An inline skate rolls on this part, which must grip asphalt upright and when leaned 30 degrees, and take 1,000 N in a bad landing, at -10 to 50 °C. It sits on a glass-filled nylon hub whose rim is 40 mm across and 24 mm wide; from the rim's middle a 2.4 mm web with twelve 3.4 mm holes on a 45 mm circle leads out to a ring 54 mm across and 8 mm wide. The finished wheel is the standard 70 mm across and 24 mm wide, and 200,000 are needed a year.

Grip with little rolling loss calls for polyurethane, and I choose a thermoplastic grade of 84 Shore A. Casting is the other way to make it, but injection straight round the hub suits 200,000 a year and needs no separate bonding of a finished ring.

The section is part of an ellipse, 12 mm to each side and 13 mm outward from a 22 mm radius. As the skate leans, the contact moves round a smooth curve with no edge to catch.

The material fills the space round the hub's ring and passes through the twelve holes. The ring's lips then hold the tyre outward and sideways, and the plugs in the holes keep it from creeping round, even if the bond lets go. Over the ring 8 mm is left to wear and cushion. The mould shuts on the hub's rim and parts on the middle plane, with the gate in the side wall, away from the tread.

The part in FreeCAD (millimetres):

```python
"""Tyre."""

import math
import FreeCAD as App
import Part
from FreeCAD import Vector

WHEEL_D, WHEEL_W, HUB_D = 70, 24, 40
HUB_WALL = 2.4
KEY_RING_D, KEY_RING_W, KEY_HOLES = 54, 8, 12  # hub ring inside the tyre

ORIGIN, Z_AXIS = Vector(0, 0, 0), Vector(0, 0, 1)


def make_hub():
    face, rim, ring, web = WHEEL_W / 2, HUB_D / 2, KEY_RING_D / 2, HUB_WALL / 2
    holes = []
    for i in range(KEY_HOLES):
        a = 2 * math.pi * i / KEY_HOLES
        r = (rim + ring) / 2 - 1
        pos = Vector(r * math.cos(a), r * math.sin(a), -KEY_RING_W / 2)
        holes.append(Part.makeCylinder(1.7, KEY_RING_W, pos))
    points = [
        (rim - 2, 0), (ring, 0), (ring - 0.1, KEY_RING_W / 2), (ring - 2.1, KEY_RING_W / 2), (ring - 2.2, web),
        (rim + 0.2, web), (rim, face), (rim - 2, face),
    ]
    profile = Part.makePolygon([Vector(x, 0, z) for x, z in points + points[:1]])
    half = Part.Face(profile).revolve(ORIGIN, Z_AXIS, 360)
    web_edges = [
        e for e in half.Edges
        if isinstance(e.Curve, Part.Circle) and abs(e.Curve.Center.z - web) < 0.1
    ]
    half = half.makeFillet(0.6, web_edges)
    hub = half.fuse(half.mirror(ORIGIN, Z_AXIS)).removeSplitter()
    return hub.cut(holes)


crown = WHEEL_D / 2 - 13
bore = HUB_D / 2 - 1
angle = math.acos((bore - crown) / 13)  # where the ellipse meets the bore
ellipse = Part.Ellipse(Vector(crown + 13, 0, 0), Vector(crown, 0, WHEEL_W / 2), Vector(crown, 0, 0))
bottom = Vector(bore, 0, -WHEEL_W / 2 * math.sin(angle))
top = Vector(bore, 0, WHEEL_W / 2 * math.sin(angle))
section = Part.Wire([
    Part.ArcOfEllipse(ellipse, -angle, 0).toShape(),
    Part.ArcOfEllipse(ellipse, 0, angle).toShape(),
    Part.LineSegment(top, bottom).toShape(),
])
tyre = Part.Face(section).revolve(ORIGIN, Z_AXIS, 360).cut(make_hub())

result = tyre
Part.show(result)
```
